- The part that a user presses to get soap. It drives a small piston pump inside the foot of a soap cup.
- Datum: the centre of the pump barrel's mouth; forward is toward the user.
- Barrel: bore 14 mm, outside 18.6 mm. From 12 mm behind its mouth, a block up to 19.2 mm wide joins it to the cup's floor above. Its mouth may serve as the end stop after 10 mm of travel.
- Piston stem: 6 mm, knurled, ending 5.5 mm in front of the mouth at rest. It must stay fixed in this part.
- Window in the cup's front: 52.8 mm wide, its top 12.5 mm above the axis, open below. The cup's front is 4.5 mm ahead of the mouth.
- A screw boss, 6.5 mm across, stands under the barrel, 16 mm behind the mouth. Its 2.9 mm stop screw stands 2.8 mm into the bore, under the stem; this part must not reach it.
- About 27 N by hand, one-handed. 2,000 a year.

A wide face is easy to hit with a wet hand or the side of a fist, so the bar nearly fills the window: 52 mm wide and 24 mm high. Its curved front stands 12.5 mm proud of the cup, and still 2.5 mm at the end of the stroke.

It is a PP moulding with a 1.8 mm wall, open at the back so that it draws straight off its core. Crossed ribs inside meet the barrel's mouth after 10 mm. They stop the stroke there and carry a hard push into the barrel.

The stem ends close to the mouth, so its socket reaches 3.5 mm into the bore to grip 9.1 mm of it. The socket is therefore only 13.4 mm across at its end. Its hole is drilled to 5.9 mm for a press fit on the 6 mm knurl. A notch at the back clears the barrel and the screw boss.

The model, in CadQuery:

```python
"""Push bar. The centre of the barrel's mouth is at (-104, 0, 15); forward is -x, up is +z."""

import cadquery as cq

DRAFT = 0.6
CUP_FLOOR = 27.5
BAR_X, BAR_HALF, BAR_Z, SOAP_Z, SOAP_STROKE = -121, 26, (3, 27), 15, 10
SOAP_BORE = 14
SOAP_MOUTH = -104
SOAP_STOP = -88
PISTON_X = SOAP_STOP + 1.45
STEM_D = 6
STEM_L = 23
SOCKET_X = SOAP_STOP - 2.45 - SOAP_STROKE

BAR_BACK = -94


def bar_body(inset):
    low, high = BAR_Z
    profile = (
        cq.Sketch()
        .rect(high - low - 2 * inset, 2 * (BAR_HALF - inset))
        .vertices()
        .fillet(3 - inset)
    )
    front = (
        cq.Workplane("XY", origin=(BAR_X + 110, 0, 0))
        .circle(110 - inset)
        .extrude(CUP_FLOOR)
    )
    return (
        cq.Workplane("ZY", origin=(BAR_BACK, 0, (low + high) / 2))
        .placeSketch(profile)
        .extrude(BAR_BACK - BAR_X + 1, taper=DRAFT)
        .intersect(front)
    )


def bar_notch():
    """Room for the barrel and the stop screw."""
    return (
        cq.Workplane("XY")
        .polyline([
            (BAR_BACK + 1, 12),
            (BAR_BACK - 9, 11),
            (BAR_BACK - 9, -11),
            (BAR_BACK + 1, -12),
        ])
        .close()
        .extrude(CUP_FLOOR)
    )


drilled = True

socket = cq.Workplane("ZY", origin=(SOCKET_X, 0, SOAP_Z))

bar = bar_body(0).cut(bar_body(1.8)).cut(bar_notch())
bar = bar.union(
    socket.circle((SOAP_BORE - 0.6) / 2).extrude(SOCKET_X - BAR_X - 1, taper=-DRAFT)
)

for half, high in ((BAR_HALF, 0.9), (0.9, BAR_HALF)):  # ribs that meet the barrel at the end of the stroke
    rib = (
        cq.Workplane("YZ", origin=(BAR_X, 0, SOAP_Z))
        .rect(2 * half, 2 * high)
        .extrude(SOAP_MOUTH - SOAP_STROKE - BAR_X, taper=DRAFT)
    )
    bar = bar.union(rib.intersect(bar_body(0.9)))

bar = bar.cut(socket.circle((STEM_D - 0.6) / 2).extrude(SOCKET_X - BAR_X - 2, taper=1))
if drilled:
    # grips the piston's stem
    bar = bar.cut(socket.circle((STEM_D - 0.1) / 2).extrude(SOCKET_X - PISTON_X + STEM_L))

result = bar
```
